The upper electrode of an etcher hangs on a polished 19 mm stem that the operator slides through the lid, and this part stops the stem after 160 mm of downward travel, before the electrode reaches the wafer, and shows its height on a scale. Heights are from the lid's top with the stem fully raised: the nut that it lands on has its upper face at 60, the stem ends at 262, and the scale, its near edge 51.5 mm to the side of the stem's axis, has its first mark at 227. It must go on from above after the stem is fitted and be set without tools; atmosphere and weight pull the stem down with about 40 N, in ordinary room air, for 20 machines a year.

The stop has to slide over a finished stem and then grip it, so it is a plain ring with a thumb screw. I turn it from 304L bar and tap one hole.

The bore of 19.1 mm slips over the stem without scratching its sealing surface. The outside is 30 mm, which leaves 5.4 mm of wall: seven turns of M4 thread.

Set with its lower face 220 mm above the lid, the ring lands on the nut after exactly 160 mm. It is 14 mm high with the screw at half height, so the screw stands at 227, level with the first mark, and points at the scale as its index.

The screw must hold 40 N by friction at its tip and at the opposite wall. At a coefficient of 0.15 that takes 40 / (2 × 0.15) = 133 N, which fingers can give an M4 screw.

CAD program (build123d, mm):

```python
"""Stem collar. z = 0 is its lower face, 220 above the lid's top with the stem fully raised; the screw's hole looks along -x, toward the scale."""

from build123d import *

STEM_D = 19
COLLAR_OD = 30
COLLAR_T = 14
ADD, CUT = Mode.ADD, Mode.SUBTRACT
MIDDLE = [(0, 0)]


def boss(d, z0, z1, spots=MIDDLE, on=Plane.XY, mode=ADD):
    with Locations(*[on.location * Pos(x, y, (z0 + z1) / 2) for x, y in spots]):
        Cylinder(d / 2, z1 - z0, mode=mode)


def drill(d, z0, z1, spots=MIDDLE, on=Plane.XY):
    boss(d, z0, z1, spots, on, CUT)


def sleeve(outer, bore, length):
    with BuildPart() as part:
        boss(outer, 0, length)
        drill(bore, 0, length)
    return part.part


with BuildPart() as collar:
    add(sleeve(COLLAR_OD, STEM_D + 0.1, COLLAR_T))
    drill(4, -COLLAR_OD, 0, [(0, COLLAR_T / 2)], Plane.YZ)

result = collar.part
```
